Six uprights carry a heavy machine table. Design one; we build 72 a year. Measure heights from its lower end.

It stands on a 76 × 120 mm plate that closes its lower end. A 60 mm square cap with 8 mm corners closes the upper end at 473 mm, but for an M12 thread right through its middle, which takes a table screw on the four corner legs. Steel rails, 50 mm square, meet its sides: lengthwise rails are centred at 93 and 464 mm, crosswise rails at 303 and 464 mm. A 50 mm gusset sits on each lower lengthwise rail where it meets a leg.

The worst case is a machine of 650 kg rocking on two feet: 3.2 kN upward, acting 56 mm outside the leg's axis. Indoors, painted surroundings, some oil mist.

The off-centre foot matters more than the weight: 3.2 kN × 56 mm gives 179 N m of bending. A square tube handles that and offers flat faces to the rails.

I choose 60 × 60 × 4 mm S235 tube with 8 mm corners, matching the cap. Its section modulus is about 14,500 mm³ and its area 855 mm², so bending adds 12 MPa and compression 4 MPa. The 60 mm face is flat over 44 mm, so each 50 mm rail reaches 3 mm onto the rounded corners. The gap there is at most 0.6 mm, and the weld along the rail's sides fills it.

The leg is sawn square to 473 mm and needs no other shaping except one 5 mm hole, 25 mm above the foot. Both end plates are welded on all round. During welding, heated air can also leave by the cap's open M12 thread. Once a screw or a paint plug closes that thread, the vent is the only way out. At that height the hole is below all the rails.

The part in build123d (millimetres):

```python
"""Leg."""

from build123d import *

PLUS_Y = (0, 1, 0)
STANDING = (Align.CENTER, Align.CENTER, Align.MIN)


class Blank:
    """The room that a piece fills in its station's frame. The piece's origin is the middle of its underside."""

    def __init__(self, frame, x, y, z):
        self.x, self.y, self.z = x, y, z
        self.size = (x[1] - x[0], y[1] - y[0], z[1] - z[0])
        self.mid = Vector(sum(x) / 2, sum(y) / 2, sum(z) / 2)
        self.origin = Vector(self.mid.X, self.mid.Y, z[0])
        self.place = frame * Pos(self.origin)

    def at(self, x, y, z):
        """A point of the station in the piece's own coordinates."""
        return Vector(x, y, z) - self.origin


def across(half, middle=0):
    return (middle - half, middle + half)


FLOOR = Location()
TABLE_Z = 650
table = Blank(FLOOR, across(900), across(480), (626, TABLE_Z))  # 25 plate, ground on both faces
LEG, LEG_WALL, LEG_R = 60, 4, 8
foot_plate = Blank(FLOOR, across(38), (340, 460), (121, 137))
leg_cap = Blank(FLOOR, across(LEG / 2), across(LEG / 2), (610, table.z[0]))
LEG_L = leg_cap.z[0] - foot_plate.z[1]


def rod(d, starts, way, length, mode=Mode.ADD):
    """Cylinders that run along way from each start."""
    with Locations(*[Plane(start, z_dir=way).location for start in starts]):
        Cylinder(d / 2, length, align=STANDING, mode=mode)


def bore(d, starts, way, length):
    rod(d, starts, way, length, Mode.SUBTRACT)


def tube(width, height, wall, radius, length, plane=Plane.XY):
    with BuildSketch(plane) as sketch:
        RectangleRounded(width, height, radius)
        RectangleRounded(width - 2 * wall, height - 2 * wall, radius - wall, mode=Mode.SUBTRACT)
    extrude(sketch.sketch, length)


with BuildPart() as part:
    tube(LEG, LEG, LEG_WALL, LEG_R, LEG_L)
    bore(5, [(0, 0, 25)], PLUS_Y, LEG)  # vent

result = part.part
```
